Our aircraft stands on two wheels in line, so when parked it leans over until one wing tip is down, at about 9°. Something under each tip has to meet the ground first and slide over grass without catching.

It is glued to a flat on the foam wing's underside; take the centre of that flat as datum. The wing's end is 38 mm further out and up to 2 mm lower than the flat, and it must stay at least 5 mm off the ground. The trailing edge is 22 mm behind the datum, and the aileron ends 30 mm inboard. Parked, the load is about 1 N; a tip that drops on landing may give 20 N. Mass out here slows the roll, so keep it light. It lies in sun. 6,000 a year.

Depth comes first. At 9° the ground rises 38 × tan 9° = 6 mm towards the wing's end. A depth of 16 mm, less those 6 mm and the 2 mm by which the end hangs lower, leaves 8 mm of clearance.

The shape is half an egg, 40 mm long in the direction of travel and 22 mm wide. It has no edge for grass to catch on, and it ends 2 mm ahead of the trailing edge.

It is a hollow shell with a 1.1 mm wall, moulded in ASA for the sun. A solid one would only add mass at the tip. The shell is open at the top, so the core draws straight out, and the domed form carries 20 N without ribs. Its rim is the glue face on the foam.

The part in CadQuery (millimetres):

```python
"""Tip skid."""

import cadquery as cq

SKID = (40, 22, 16, 1.1)


def skid_body(inset):
    """An egg along x, whose axis lies 1 above the base."""
    length, width, depth, _ = SKID
    stretch = cq.Matrix(
        [
            [length / 2 - inset, 0, 0, 0],
            [0, width / 2 - inset, 0, 0],
            [0, 0, depth + 1 - inset, 1],
        ]
    )
    ball = cq.Workplane("XY").sphere(1).val()
    return cq.Workplane(obj=ball.transformGeometry(stretch))


below = cq.Workplane("XY").rect(2 * SKID[0], 2 * SKID[1]).extrude(-2 * SKID[2])

result = skid_body(0).intersect(below).cut(skid_body(SKID[3]))
```
